At the ends of a robot's strokes a urethane buffer catches the moving axis, and this block holds the buffer on a bar of aluminium 6063-T6. The block stands in a recess, 2 mm deep at one place and 7 mm at the other two, and is pushed against the recess's end wall. From that wall, M6 threads lie 7 and 20 mm away on the centre line. The buffer, 25 mm across with an M6 stud 8 mm long, points away from the wall with its axis 15 mm above the recess floor. It peaks at about 5 kN. An inductive sensor with 4 mm of range on all metals, aluminium included, must also detect the block: its tip passes either 31 mm above the floor or 15 mm beside the centre line. 600 a year.

The blow should go into the bar and not into the screws, so the block's heel bears on the recess wall. In the shallow recess the flat of the heel is 22 mm wide between its 2 mm corners, which gives 5,000 / (22 x 2) = 114 MPa. The bar's 6063-T6 is the softer of the two and yields at about 170 MPa, 1.5 times as much, so it takes that, and so does the block's 6061-T6.

The block is 40 x 26 x 29 mm, milled from plate in two set-ups and anodised. Its top and side pass the sensor's tip at 2 mm, half its range.

The buffer pushes 15 mm above the floor and tries to tip the block over its heel. The screw 20 mm from the heel then takes about 3 kN, well within an M6. Both heads are sunk in 11 mm counterbores, below the face that the sensor reads. The buffer's thread is 12 mm deep, 4 mm more than its stud.

The part in CadQuery (millimetres):

```python
"""Stop block. Holds a buffer, and is the target of a limit sensor.

x = 0 is the face that carries the buffer, and the heel on the recess's end wall is at x = -40; z = 0 is the recess floor.
"""

import cadquery as cq

CLEARANCE = {3: 3.4, 4: 4.5, 5: 5.5, 6: 6.6, 8: 9, 10: 11, 12: 13.5}
COUNTERBORE = {4: 8, 5: 9.5, 6: 11, 8: 15, 10: 17.5}
STOP_BLOCK = (40, 26, 29)
STOP_HOLES = (-33, -20)
STOP_BUFFER_H = 15
BUFFER_THREAD = 6
BUFFER_STUD = 8
SCREW_D = 6
SCREW_GRIP = 21

stop = (
    cq.Workplane("XY", origin=(-STOP_BLOCK[0] / 2, 0, 0))
    .box(*STOP_BLOCK, centered=(True, True, False))
    .edges("|Z")
    .fillet(2)
)

# Counterbored screw holes
stop = (
    stop.faces(">Z")
    .workplane(origin=(0, 0, 0))
    .pushPoints([(x, 0) for x in STOP_HOLES])
    .cboreHole(CLEARANCE[SCREW_D], COUNTERBORE[SCREW_D], STOP_BLOCK[2] - SCREW_GRIP)
)

# Threaded hole for the buffer's stud
stop = (
    stop.faces(">X")
    .workplane(origin=(0, 0, STOP_BUFFER_H))
    .hole(BUFFER_THREAD, BUFFER_STUD + 4)
)

result = stop
```
